Design the back and both side walls, as one piece, of the wall-mounted box round a rotary isolator. It is hosed down in dusty workshops at -25 to +40 °C and must stay IP65. We need 10,000 a year, at most 0.7 kg each.

Depths run from the wall. Four M8 bolts on 100 x 100 mm hold the back. Top and bottom panels are welded on; they close the box at 200 mm high and repeat your side section. The cover's inner face is at 98.8 mm. Its skirt is 145.6 mm wide inside and ends at 87 mm. Its foam frame, 127 to 141 mm wide, seals when squeezed from 5 to 3.4 mm. Tabs for the cover screws are welded to flat inner faces 124 mm apart.

A bracket 121 mm long enters from the front onto four M6 weld studs on 108 x 30 mm. It brings 150 N of pull and 4.5 N m of twist.

The sides have to do two jobs: carry the cover's foam and keep a jet away from it. Each side therefore rises 75 mm, folds in to a neck and folds out again to a lip. The gutter under the lip is 19.2 mm high and drains water that gets past the skirt. The lip's face is 95.4 mm from the wall, which squeezes the foam to 3.4 mm, and its edge clears the skirt by 2.8 mm.

Back and sides are laser-cut from one blank of DC01 steel and folded, so no weld runs up the long edges. About 0.068 m² of 1.2 mm sheet weighs 0.068 x 1.2 x 7.85 = 0.64 kg; 1.5 mm sheet would weigh 0.80 kg. Every bend has the same 2 mm inside radius.

The necks leave 124 mm between them, so the bracket passes with 1.5 mm each side. The sides' folded edges are mitred to meet the panels. Wall holes are 8.5 mm. Powder coat follows welding.

The model, in CadQuery:

```python
"""Body."""

import cadquery as cq

WIDTH, HEIGHT, BODY_DEPTH, FRONT = 150, 200, 75, 100
SHEET, BEND_R, SEAM, HEEL = 1.2, 2, 0.05, 10
NECK_INSET, LIP, LIP_Z = 13, 8, 95.4  # rain gutter and gasket seat
WALL_HOLE, WALL_PITCH = 8.5, (100, 100)  # for M8 bolts


def folded_side(length):
    """One side of the box, along x, its outer face on y = 0: heel, wall, ledge, neck and lip.
    Its mitred ends meet the next side's at their inner edges, for an outside corner weld."""
    ledge, outer = BODY_DEPTH - SHEET, BEND_R + SHEET
    # a solid core that carries the inside of the sheet, closed well behind it
    core = (
        cq.Workplane("YZ")
        .polyline([(HEEL, SHEET), (SHEET, SHEET), (SHEET, ledge), (NECK_INSET, ledge), (NECK_INSET, LIP_Z), (NECK_INSET - LIP, LIP_Z),
                   (length / 4, FRONT), (length / 4, FRONT / 2)])
        .close()
        .extrude(length / 2, both=True)
    )
    for y, z, radius in [(SHEET, SHEET, BEND_R), (SHEET, ledge, BEND_R), (NECK_INSET, ledge, outer), (NECK_INSET, LIP_Z, outer)]:
        core = core.edges(cq.selectors.NearestToPointSelector((0, y, z))).fillet(radius)

    # the dressed beads that fill the corners are left out
    mitres = (
        cq.Workplane("XY")
        .polyline([(SEAM - length / 2, 0), (length / 2 - SEAM, 0), (0, length / 2 - SEAM)])
        .close()
        .extrude(FRONT)
    )
    skin = core.intersect(mitres).faces().filter(lambda f: f.Center().y < NECK_INSET + 1)
    sheets = [face.thicken(SHEET) for face in skin.vals()]
    return cq.Workplane(obj=sheets[0].fuse(*sheets[1:]))


side = folded_side(HEIGHT).rotate((0, 0, 0), (0, 0, 1), 90).translate((WIDTH / 2, 0, 0))
body = (
    cq.Workplane("XY")
    .box(WIDTH - 2 * HEEL, HEIGHT - 2 * (HEEL + SEAM), SHEET, centered=(True, True, False))
    .faces(">Z")
    .workplane()
    .rarray(*WALL_PITCH, 2, 2)
    .hole(WALL_HOLE)
    .union(side)
    .union(side.rotate((0, 0, 0), (0, 0, 1), 180))
)

result = body
```
